When a titrator's dosing nozzle is taken out of the sample, it needs a place to stand on the instrument's rear cover.

- Nozzle: 38 mm long, 1.2 mm across at its mouth, 2 mm at 23 mm above the mouth and 3.5 mm at 31 mm.
- Cover: a level top wall 2.5 mm thick with a 6 mm hole, and at least 30 mm free below it.
- Electronics lie inside the cover. A few drops of dilute acid, alkali or salt solution may fall from the nozzle, and none may get in.
- The part is fitted by hand from above, and must stay when the nozzle is lifted out.
- The nozzle goes in and out with one hand. The only load is its light hose.
- Wiped with ethanol; 10 to 40 °C.
- 1,500 a year.

This is a soft cup with a closed floor, so drops collect in it and can't fall through the hole. It is injection moulded in TPE, because it has to squeeze through the cover and then hold.

- The bore is 20.5 mm deep, 3.6 mm wide at the mouth and 3.1 mm at the floor. The nozzle is under 2 mm thick over that length, so it drops in freely and leans by only about 5 degrees.
- Beside the nozzle there is room for 181 - 40 = 141 mm³, or 0.14 mL, which is nearly three drops.
- A barb 7 mm across snaps behind the 6 mm hole. The end below it is 5.6 mm and finds the hole by itself.
- The neck is 2.2 mm long for a wall of 2.5 mm, so the barb stretches it by 0.3 mm and pulls the flange tight on the cover. A neck of 3.1 mm would let the barb clear the wall's underside with ease, but would leave the flange 0.6 mm of play. The neck is no thicker than the hole, so a drop that falls beside the cup or runs over its rim could then creep under the flange and in to the electronics.
- The flange meets the cover 0.3 mm before the barb is through. So the cup is pressed down and rocked by hand, which squeezes the soft flange and brings the barb through one side at a time.
- A flange 10.4 mm across covers the hole's edge.

The model, in CadQuery:

```python
"""Tip rest."""

import cadquery as cq

# the neck is 0.3 shorter than the cover's wall, so that the barb pulls the flange tight
profile = [(0, -12), (2.8, -12), (2.9, -4.1), (3.5, -2.2), (3, -2.2), (3, 0), (5.2, 0), (5.2, 2), (4, 2.5), (3.9, 10), (1.8, 10), (1.55, -10.5), (0, -10.5)]

body = (
    cq.Workplane("XZ")
    .polyline(profile)
    .close()
    .revolve(360, (0, 0, 0), (0, 1, 0))
)

# round the outer rim of the top
body = body.faces(">Z").edges(cq.selectors.RadiusNthSelector(-1)).fillet(1.5)

result = body
```
